- Seat for a rotating-head lidar, at the very top of a teaching robot.
- Datum: the lidar's axis, X forward.
- The lidar is 53 mm across and has three M2.5 threads, 4.5 mm deep, in its base, at 0°, 120° and 240° on a 42 mm circle.
- Four spacers below, 5 mm high with M3 threads, stand on a 36 mm radius at 30°, 150°, 210° and 330°.
- The next level down is fixed by four screws 45 mm from the axis, with heads 5.6 mm across. A driver should reach them from above with this part in place.
- The lidar weighs 56 g, but people will lift the whole 2.4 kg robot by it.
- Number a year: 300.

The lidar needs a flat, level seat and access from both sides. A plate laser cut from 2 mm 5052-H32 and anodised black gives that without tooling.

It is 82 mm across. That leaves 3.3 mm outside the 3.4 mm spacer holes and ends at 41 mm, just inside the lower screws' heads, which begin at 42.2 mm. The lidar's three holes are 2.9 mm. An M2.5 × 6 screw through 2 mm of plate enters its thread by 4 mm and does not bottom. The heads are 2.1 mm high and hang freely in the 5 mm gap.

There is a 20 mm hole in the middle and three 4 mm arc slots on a 30 mm radius. The slots leave three webs about 8.5 mm wide. Lifting the robot by the lidar puts about 8 N on each, some 18 mm from the nearest spacer. Beside that spacer's hole 5.6 mm of the outer ring is left, which sees about 38 MPa.

The part in build123d (millimetres):

```python
"""Lidar disc."""

import math
from build123d import *

M2_5 = 2.5
M3 = 3
CLEAR = {M2_5: 2.9, M3: 3.4}
LIDAR_CIRCLE = 42
LIDAR_SCREWS = 3
MOUNT_T = 2
DISC_D = 82
DISC_SPACER_R = 36
DISC_SPACER_ANGLES = (30, 150, 210, 330)
DISC_SLOT_R, DISC_SLOT_W, DISC_SLOT_SPAN = 30, 4, 96
DISC_HOLE = 20
CUT = Mode.SUBTRACT


def polar(radius, angle):
    return radius * math.cos(math.radians(angle)), radius * math.sin(math.radians(angle))


DISC_SPACERS = [polar(DISC_SPACER_R, a) for a in DISC_SPACER_ANGLES]
LIDAR_HOLES = [polar(LIDAR_CIRCLE / 2, 360 / LIDAR_SCREWS * k) for k in range(LIDAR_SCREWS)]


def arc_slot(radius, width, middle, span):
    with BuildSketch() as slot:
        ends = [polar(radius, middle + side * span / 2) for side in (1, -1)]
        with BuildLine():
            for r in (radius - width / 2, radius + width / 2):
                CenterArc((0, 0), r, middle - span / 2, span)
            CenterArc(ends[0], width / 2, middle + span / 2, 180)
            CenterArc(ends[1], width / 2, middle - span / 2 + 180, 180)
        make_face()
    return slot.sketch


slots = [arc_slot(DISC_SLOT_R, DISC_SLOT_W, 360 / LIDAR_SCREWS * k, DISC_SLOT_SPAN) for k in range(LIDAR_SCREWS)]
with BuildPart() as disc:
    with BuildSketch():
        Circle(DISC_D / 2)
        Circle(DISC_HOLE / 2, mode=CUT)
        add(slots, mode=CUT)
        with Locations(*DISC_SPACERS):
            Circle(CLEAR[M3] / 2, mode=CUT)
        with Locations(*LIDAR_HOLES):
            Circle(CLEAR[M2_5] / 2, mode=CUT)
    extrude(amount=MOUNT_T)

result = disc.part
```
